A plastic spray disc runs at 20,000 rpm on a steel shaft, and this small part joins the two. It must centre the disc to a few thousandths of a millimetre each time it is refitted. It also throws off liquid that creeps toward the motor's seal above.

Stations are from the nut end at 0. The shaft has a 1:5 cone, 5.95 mm at 11.2 and 4.65 at 4.7. Below that is a 3.9 mm stub with two flats 3.1 mm apart, from 0.4 to 4.6, then an M3 thread. A 9 mm washer and a lock nut press on your end face.

The disc's boss has a 7.42 mm bore and lies between 0.1 and 8.2. Above it, a fixed wall leaves a round space of 15.4 mm diameter, and a fixed skirt ends at 12.0.

Peak torque is 0.077 N m. The plastic may creep; the clamp must not loosen.

Centring comes from a 1:5 cone that matches the shaft's and seats without play. Torque goes through a broached slot, 3.18 mm wide, over the flats, so it does not depend on the nut.

The shank is 7.5 mm with a straight knurl, pressed 0.08 mm into the boss. It is 8.2 mm long and stands 0.1 mm proud of the plastic. The washer therefore clamps steel against the shaft's cone, and creep in the disc cannot relax it. Washer and head still trap the disc between them.

The head is 14 mm across and 3 mm thick. It leaves 0.7 mm to the wall and 0.8 to the skirt, and its flat top holds no liquid.

Stainless 303 resists the spray and cuts cleanly. Shank and knurl are turned from bar, then head and cone from the other side, and the slot is broached last.

The model, in OpenSCAD:

```openscad
// Slinger hub. Its head is the slinger: flat on top, so that it holds no liquid. Its shank takes a straight knurl, which is not modelled.

$fn = 96;
eps = 0.01;

DISC_Z = 5;
LEAD_IN = 0.3;
BOSS_H = 9;
SPOT_DEPTH = 0.9;
SLINGER_D = 14;
SLINGER_T = 3;
HUB_D = 7.5;
HUB_PROUD = 0.1;
TAPER = 1 / 5;
TAPER_L = 7;
FLATS = 3.1;
KEY_PLAY = 0.08;
KEY_L = 4.1;
KEY_CORNER = 0.8;
LOWER_BEARING = [6, 13, 5];
SHAFT_D = LOWER_BEARING[0];
SEAL_LAND_D = SHAFT_D - 0.05;  // the bearing passes over it freely
HUB_Z = DISC_Z + SPOT_DEPTH - HUB_PROUD;
HUB_L = DISC_Z + BOSS_H + SLINGER_T - HUB_Z;
TAPER_Z = HUB_Z + HUB_L;

// The point at distance d from corner a, on the edge to corner b.
function along(a, b, d) =
    let (p = [a[0], a[1]], v = [b[0], b[1]] - p)
    p + d * v / norm(v);

// A profile to revolve about Z. A corner is [radius, z], or [radius, z, chamfer].
module half_section(corners) {
    n = len(corners);
    polygon([
        for (i = [0 : n - 1])
            let (c = corners[i])
            each len(c) == 3
                ? [along(c, corners[(i + n - 1) % n], c[2]), along(c, corners[(i + 1) % n], c[2])]
                : [c]
    ]);
}

module rounded_rectangle(width, length, r) {
    offset(r = r)
        square([width - 2 * r, length - 2 * r], center = true);
}

// The radius of the shaft's cone at height z above the shaft's tip, which lies HUB_Z below the hub's nut end.
function taper_r(z) = (SEAL_LAND_D - TAPER * (TAPER_Z - z)) / 2;

head = HUB_L - SLINGER_T;
key = HUB_L - TAPER_L;

difference() {
    rotate_extrude()
        half_section([
            [0, 0],
            [HUB_D / 2, 0, LEAD_IN],
            [HUB_D / 2, head],
            [SLINGER_D / 2, head],
            [SLINGER_D / 2, HUB_L, LEAD_IN],
            [taper_r(TAPER_Z), HUB_L, LEAD_IN],
            [taper_r(HUB_Z + key), key],
            [0, key]
        ]);
    translate([0, 0, -eps])
        linear_extrude(key + 2 * eps)
            rounded_rectangle(FLATS + KEY_PLAY, KEY_L, KEY_CORNER);
}
```
